On the tail of a motor shaft, this hub carries two magnet rings, both 35 mm outside and 27 in the bore: one 12 long with six poles on its rim, for a speed generator, and one 4 long with six poles on its rear face, for position sensors. From a shaft shoulder at z = 0, the rim ring must cover a wound core from z = 1.2 to 11.2, and the face ring must end at z = 19, 1.2 short of a circuit board; the shaft is 15.98 mm with a 5 x 5 x 12 key sunk 3 mm, and a nut with a 20 mm washer clamps the hub at z = 19. It turns at up to 1,500 rpm, both rings must keep their angle to the shaft, and 1,500 are needed a year.

The rim ring needs iron behind its poles to close their flux, so the hub is steel; a free-cutting grade suits a small piece turned from bar.

It is 19 mm long, from the shaft's shoulder to the washer, and the nut clamps it without touching the magnets. A collar 33 mm across, from z = 12 to 15, parts the two rings and gives each a shoulder. The first ring thus fills z = 0 to 12 and covers the wound core, and the second ends level with the hub.

The ring seats are 26.92 mm, which leaves 0.04 mm all round for glue. The bore is 16 mm. Its keyway is broached right through and fixes the angle; 2.9 mm of steel remains between the keyway's corners and the magnet. The same keyway can hold the hub while both rings are magnetised, so their poles line up with the shaft.

The model, in build123d:

```python
"""Tachometer hub."""

from build123d import *

EDGE = 0.5  # chamfer on the outer edge of both ends and on the bore's front edge
GLUE = 0.04  # bond line
HUB_L = 19
HUB_BORE = 16
HUB_SEAT_D = 27
HUB_COLLAR_D = 33
TACHO_MAGNET, SENSOR_MAGNET = (35, 12), (35, 4)  # outside, length
HUB_KEY = (5, 5, 12, 3)


def outline(points, plane=Plane.XY):
    """A face through (x, y) corners; a third number rounds that corner."""
    with BuildSketch(plane) as face:
        with BuildLine():
            Polyline(*[p[:2] for p in points], close=True)
        make_face()
        for x, y, *radius in points:
            if radius:
                fillet(face.vertices().sort_by_distance((x, y, 0))[0], radius[0])
    return face.sketch


def section(points):
    """The half section of a round piece, through (radius, z) corners."""
    return outline(points, Plane.XZ)


def hub_keyway(key, bore):
    """Width of a hub's DIN 6885 keyway, and how far it reaches from the axis."""
    return key[0] + 0.04, bore / 2 + key[1] - key[3] + 0.3


HUB_SEAT_R = HUB_SEAT_D / 2 - GLUE
HUB_FRONT = [(HUB_SEAT_R - EDGE, 0), (HUB_SEAT_R, EDGE), (HUB_SEAT_R, TACHO_MAGNET[1]), (HUB_COLLAR_D / 2, TACHO_MAGNET[1]), (HUB_COLLAR_D / 2, HUB_L - SENSOR_MAGNET[1])]
HUB_REAR = [(HUB_SEAT_R - EDGE, HUB_L), (HUB_SEAT_R, HUB_L - EDGE), (HUB_SEAT_R, HUB_L - SENSOR_MAGNET[1]), (HUB_COLLAR_D / 2, HUB_L - SENSOR_MAGNET[1])]
HUB_INSIDE = [(HUB_BORE / 2 + EDGE, 0), (HUB_BORE / 2, EDGE), (HUB_BORE / 2, HUB_L)]

with BuildPart() as hub:
    revolve(section([*HUB_FRONT, *HUB_REAR[-2::-1], *HUB_INSIDE[::-1]]), Axis.Z)
    with BuildSketch():
        Rectangle(*hub_keyway(HUB_KEY, HUB_BORE), align=(Align.CENTER, Align.MAX))
    extrude(amount=HUB_L, mode=Mode.SUBTRACT)

result = hub.part
```
